This is the magnetic core of the rotor in a 1.5 kW, two-pole induction motor that drives a mill.

1. Stator: bore Ø72, 90 long, 24 slots. The air gap is to be 0.4. Making the stator leaves Ø72 discs of sheet, which may be used.
2. Shaft: magnetic steel, Ø28.05, with a Ø31 collar at the core's upper end. The core may be heated to 300 °C for fitting.
3. Cage: aluminium, pressure die cast through the core. It has 18 bars of 43 mm² each, joined by end rings of Ø32 inside and Ø70.6 outside.
4. Molten aluminium must not escape at the core's rim.
5. Torque: 5 N·m in steady running, 9 at peak, at 2,840 rpm. It must start from any position, with feed still in the mill.
6. Needed: 1,500 a year.

The discs left over from the stator are just large enough, so the core costs almost no extra steel. They are stamped from M400-50A sheet and stacked 90 high, to match the stator.

Each bar's slot is 4 wide and 11.6 long with round ends: 4 × 7.6 + π × 2² = 43 mm². The slots are closed. A bridge of 0.5 remains at the rim, which holds the molten aluminium in.

The slots twist by 15° from end to end, one pitch of the stator's 24 slots. A straight bar would face a tooth or a gap along its whole length, and the rotor could stick in certain positions at the start.

Between slots and bore is a ring 9.5 thick. That alone is too little for two-pole flux, but the magnetic shaft carries the rest.

The bore is ground to 28, 0.05 under the shaft, and shrunk on. Peak torque shears that joint with 9,000 / 14 / (π × 28 × 90) = 0.08 MPa. The outside is then ground to 71.2 on the shaft, so the gap runs true.

The model, in FreeCAD:

```python
"""Rotor core."""

import FreeCAD as App
import Part
from FreeCAD import Vector

CORE_H = 90
BORE_D = 72
AIR_GAP = 0.4
STATOR_SLOTS = 24
BARS, BAR_AT, BAR_W, BAR_L, SKEW = 18, 29.3, 4, 11.6, 360 / STATOR_SLOTS
CORE_SEAT_D = 28

Z = Vector(0, 0, 1)


def level(z, az=0, radius=0):
    """Upright at a height, with x along a bearing."""
    turn = App.Placement(Vector(0, 0, 0), App.Rotation(Z, az))
    return turn * App.Placement(Vector(radius, 0, z), App.Rotation())


def slot(length, width):
    r = width / 2
    x = length / 2 - r
    return Part.Wire([
        Part.LineSegment(Vector(-x, -r, 0), Vector(x, -r, 0)).toShape(),
        Part.Arc(Vector(x, -r, 0), Vector(x + r, 0, 0), Vector(x, r, 0)).toShape(),
        Part.LineSegment(Vector(x, r, 0), Vector(-x, r, 0)).toShape(),
        Part.Arc(Vector(-x, r, 0), Vector(-x - r, 0, 0), Vector(-x, -r, 0)).toShape(),
    ])


def skewed_bar(steps=4):
    sections = []
    for k in range(steps + 1):
        place = level(k * CORE_H / steps, k * SKEW / steps, BAR_AT)
        sections.append(slot(BAR_L, BAR_W).transformed(place.toMatrix()))
    return Part.makeLoft(sections, True, True)


stock = 0

bar = skewed_bar()
core = Part.makeCylinder(BORE_D / 2 - AIR_GAP + stock, CORE_H)
core = core.cut(Part.makeCylinder(CORE_SEAT_D / 2 - stock, CORE_H))
core = core.cut([bar.rotated(Vector(0, 0, 0), Z, k * 360 / BARS) for k in range(BARS)])

result = core
Part.show(result)
```
